- Job: the large wheel of the first gear stage in a robot's shoulder drive. It passes the motor's torque to a countershaft.
- Datum: the shaft's shoulder, z = 0.
- Shaft: 23.01 mm seat from z = 0 to 27, with a seat for a 6 mm key, 3.5 mm deep, from z = 3 to 25.
- At z = 27.5 a shim, 20 × 28 mm, lies under a taper bearing's cone. The wheel must carry the bearing's thrust from there to the shoulder. The bearing's cage turns just outside the shim.
- Motor pinion: 12 teeth, module 1.25, shift +0.4, from z = -2 to 19, centre distance 98.75 mm. The motor slides up to 0.25 mm each way to set the teeth's play. The ratio is 146 : 12.
- Torque: 100 N m lasting, 240 N m peak, both ways, at up to 230 rpm in oil.
- Room: radius 96 mm; another wheel turns at z = -2.
- Teeth can't be ground after hardening.
- 3,000 a year.

The ratio and centre distance fix 146 teeth with a shift of -0.4, so the tip is 184 mm across. At peak the teeth carry 240 / 0.091 = 2.6 kN over a width of 18 mm.

I forge the blank in 16MnCr5. Cut from 184 mm bar, most of the steel between hub and rim would become chips. The forging leaves an 8 mm web, hollowed 5 mm on each side. The wheel is then turned, broached, hobbed and carburised; only the bore is ground.

The bore is 22.97 mm, a press fit of 0.04 mm. With a 43 mm hub and friction of 0.12 it holds roughly 350 N m before the keyway's loss, so the key only backs it up. On its own, the key would see over 500 MPa at peak.

The hub runs to z = 27.5 and sets the shim. Its last 2.5 mm narrow to 34 mm, to stay clear of the bearing's cage.

The part in CadQuery (millimetres):

```python
"""Arm counter wheel. The shaft's shoulder, the brief's z = 0, lies at z = 184 here."""

from math import acos, cos, degrees, pi, radians, sin, tan
import cadquery as cq


def polar(radius, angle):
    return radius * cos(radians(angle)), radius * sin(radians(angle))


def tip(module, count, shift):
    return module * (count + 2 + 2 * shift)


LEAD_IN = 0.5
TIGHT = 0.03
PRESSURE_ANGLE, BACKLASH = 20, 0.004
SHIM = 0.5
KEY_WIDTH, KEY_SUNK = 6, 3.5
KEY_ROOM = 0.3
COUNTER_TEETH = (1.25, 146, -0.4)  # module, count, shift
START, TEETH_END = 184, 202
COUNTER_SEAT = 212
COUNTER_WEB = (28, 78, 5)
ARM_COUNTER_BORE = 23  # shaft diameter
END = COUNTER_SEAT - SHIM
OUTSIDE = [(tip(*COUNTER_TEETH), TEETH_END), (ARM_COUNTER_BORE + 20, END - 2.5), (ARM_COUNTER_BORE + 11, END)]
INSIDE = [(ARM_COUNTER_BORE - TIGHT, END)]
ARM_COUNTER_KEY = (ARM_COUNTER_BORE, 198)  # shaft diameter, middle along z


def flank(start, steps, outward=1):
    """(radius, z) along the steps of a turned shape, with a lead-in on each edge that stands out."""
    points = []
    for k, (d, end) in enumerate(steps):
        for z, other, way in ((start, k - 1, 1), (end, k + 1, -1)):
            rise = outward * (d - steps[other][0]) / 2 if 0 <= other < len(steps) else d
            lead = min(LEAD_IN, rise / 2.5, (end - start) / 2.5)
            points += [(d / 2 - outward * lead, z), (d / 2, z + way * lead)][::way] if lead > 0 else [(d / 2, z)]
        start = end
    return points


def turned(start, outside, inside):
    points = flank(start, outside) + flank(start, inside, -1)[::-1]
    return cq.Workplane("XZ").polyline(points).close().revolve(360, (0, 0, 0), (0, 1, 0))


def gap_flank(module, count, shift, depth=1.25):
    """One side of the gap between two involute teeth, from the root up: (radius, degrees off the gap's middle)."""
    pitch, angle = module * count / 2, radians(PRESSURE_ANGLE)
    base, root, top = pitch * cos(angle), pitch + module * (shift - depth), pitch + module * (shift + 1.05)
    at_base = (pi / 2 - 2 * shift * tan(angle) + BACKLASH / module) / count - (tan(angle) - angle)
    radii = [root + (top - root) * (k / 5) ** 1.5 for k in range(6)]
    return [(r, degrees(at_base + tan(acos(base / r)) - acos(base / r))) for r in radii]


def tooth_gaps(module, count, shift):
    """The cutters of all the gaps, each drawn about the x axis from the points of its upper side."""
    side = [polar(*point) for point in gap_flank(module, count, shift)]
    lower = [(x, -y) for x, y in side]
    x, y = side[-1]
    gap = (
        cq.Workplane("XY", origin=(0, 0, START - 0.2))
        .moveTo(*lower[0])
        .spline(lower[1:], includeCurrent=True)
        .lineTo(x + 1, -y)
        .lineTo(x + 1, y)
        .lineTo(x, y)
        .spline(side[-2::-1], includeCurrent=True)
        .close()
        .extrude(TEETH_END - START + 0.4)
        .val()
    )
    return (
        cq.Workplane("XY")
        .polarArray(0, 180 / count, 360, count)
        .eachpoint(lambda loc: gap.moved(loc))
    )


def web_hollow(web, z, way):
    """One of the two forged hollows that leave a web between a wheel's hub and rim."""
    inner, outer, depth = web
    slope, above = 0.5, 8
    points = [(inner - slope * above, z - way * above), (outer + slope * above, z - way * above),
              (outer - slope * depth, z + way * depth), (inner + slope * depth, z + way * depth)]
    profile = cq.Sketch().polygon(points + points[:1]).vertices().fillet(3)
    return cq.Workplane("XZ").placeSketch(profile).revolve(360, (0, 0, 0), (0, 1, 0))


def keyway(d, z, length=80):
    top = d / 2 - KEY_SUNK + KEY_WIDTH + KEY_ROOM
    return cq.Workplane("XY", origin=(0, 0, z)).box(top, KEY_WIDTH, length, centered=(False, True, True))


result = (
    turned(START, OUTSIDE, INSIDE)
    .cut(web_hollow(COUNTER_WEB, START, 1))
    .cut(web_hollow(COUNTER_WEB, TEETH_END, -1))
    .cut(keyway(*ARM_COUNTER_KEY))
    .cut(tooth_gaps(*COUNTER_TEETH))
)
```
